- Two per knife, 1,000,000 a year: each locks a blade slider one way against a steel rack.
- Datum: pivot centre; z = 0 on the channel floor.
- Pivot: a 3 mm post from z = 1 to 2.25, standing on a floor at z = 1.
- Rack: the edge of a lip, z = 2.4 to 3.2, at y = 0.6. Its gaps reach y = -0.8 and are 3.9 mm wide, with a square flank at x = 4.45 and a ramp at the far side.
- Spring: 3.5 mm across, presses with 2.4 N toward +x at x = 0, y = 5.1, and seats the hook in the gap.
- Stop: a wall at y = -3.2, rising from the floor at z = 1; the pawl's heel rests on it when the hook is seated.
- Release: a pusher face at x = 2.65, y = 6.3 to 7.3, moves 2.6 mm toward -x and must free the hook.
- A cover lies at z = 5 or higher.
- Load: 196 N at the flank, which must not turn the pawl out.
- Dust, light oil, many thousands of clicks.

The flank load must pass through the pivot, so the hook's square face stands at x = 4.6 and engages from y = -0.55 to 0.6, level with the post. The load then has almost no arm to turn the pawl.

At a million a year, a small flat part with steps on one side suits pressed and sintered steel, hardened for wear. There are three levels and no undercuts:

- a plate 1.25 mm thick, which turns under the lip;
- a tooth up to z = 3.15, standing in the rack;
- a head up to z = 4.7, for the spring and the pusher.

The boss has a radius of 3.05 mm round a 3.1 mm bore. Its two 1.5 mm walls carry 196 / 3.75 = 52 MPa. The tooth's root is about 4 mm², so 49 MPa in shear.

The pusher closes a 0.15 mm gap and then turns the head about 20 degrees. The hook lifts 4.6 x sin 20° = 1.6 mm, which clears its 1.15 mm of engagement by about 0.4 mm.

CAD program (FreeCAD, mm):

```python
"""Pawl."""

import FreeCAD as App
import Part
from FreeCAD import Vector

LIP_Y = 4.5
ROOM = 2.4
PLAY = 0.15
POST_Y = 5.1
POST_D = 3
POST_PLAY = 0.1
BOSS_R = 3.05
REACH, BITE, TOOTH_TIP, HEEL, BROW, NECK_Y = 4.6, 1.15, 1.1, (4.4, -3.2), (6.7, 1.4), 3.4
HEAD, HEAD_R, PAWL_Z, TOOTH_Z, HEAD_Z, PAWL_R = (1.6, 6.8), 0.9, 1, 3.15, 4.7, 0.4
SHOULDER = (5.2, -1.5)  # from here the plate's edge runs square into the tooth, short of its rounded tip
WING_Z = ROOM - PLAY


def profile(corners, height):
    """A prism on PAWL_Z from corners (x, y) or (x, y, radius)."""
    points = [Vector(c[0], c[1], PAWL_Z) for c in corners]
    body = Part.Face(Part.makePolygon(points + points[:1])).extrude(Vector(0, 0, height))
    for x, y, radius in [c for c in corners if len(c) > 2]:
        middle = Vector(x, y, PAWL_Z + height / 2)
        edge = min(body.Edges, key=lambda e: e.CenterOfMass.distanceToPoint(middle))
        body = body.makeFillet(radius, [edge])
    return body


def pawl_plan(height):
    """The pawl's whole outline, with the hole for its post."""
    tip = (REACH + TOOTH_TIP, POST_Y - LIP_Y - BITE)
    base = Vector(0, 0, PAWL_Z)
    boss = Part.makeCylinder(BOSS_R, height, base)
    arm = profile([(0, -BOSS_R), (*HEEL, PAWL_R), (*SHOULDER, PAWL_R), (SHOULDER[0], tip[1]), (*tip, PAWL_R), (*BROW, 2 * PAWL_R),
                   (2 * HEAD_R, NECK_Y, 1), (2 * HEAD_R, POST_Y), (0, POST_Y)], height)

    seat, end = Vector(HEAD_R, POST_Y, PAWL_Z), Vector(*HEAD, PAWL_Z)
    along = (end - seat).normalize() * HEAD_R
    side = Vector(-along.y, along.x, 0)
    slot = Part.Wire([
        Part.LineSegment(seat - side, end - side).toShape(),
        Part.Arc(end - side, end + along, end + side).toShape(),
        Part.LineSegment(end + side, seat + side).toShape(),
        Part.Arc(seat + side, seat - along, seat - side).toShape(),
    ])
    head = Part.Face(slot).extrude(Vector(0, 0, height))

    post = Part.makeCylinder((POST_D + POST_PLAY) / 2, height, base)
    return boss.fuse(arm).fuse(head).cut(post)


def pawl_levels():
    """Room of a pawl's three levels: the plate turns under the lip, the tooth stands in the rack, and the head under the cover."""
    tip_y = POST_Y - LIP_Y - BITE
    plate = Part.makeBox(6 * REACH, 6 * REACH, WING_Z - PAWL_Z, Vector(-3 * REACH, -3 * REACH, PAWL_Z))
    tooth = Part.makeBox(BROW[0] - REACH, NECK_Y - tip_y, TOOTH_Z - PAWL_Z, Vector(REACH, tip_y, PAWL_Z))
    head = Part.makeBox(
        2 * REACH, POST_Y + HEAD_R, HEAD_Z - PAWL_Z, Vector(-REACH, POST_Y - HEAD_R, PAWL_Z)
    )  # ends square across the neck
    return plate.fuse(tooth).fuse(head)


result = pawl_plan(HEAD_Z - PAWL_Z).common(pawl_levels()).removeSplitter()
Part.show(result)
```
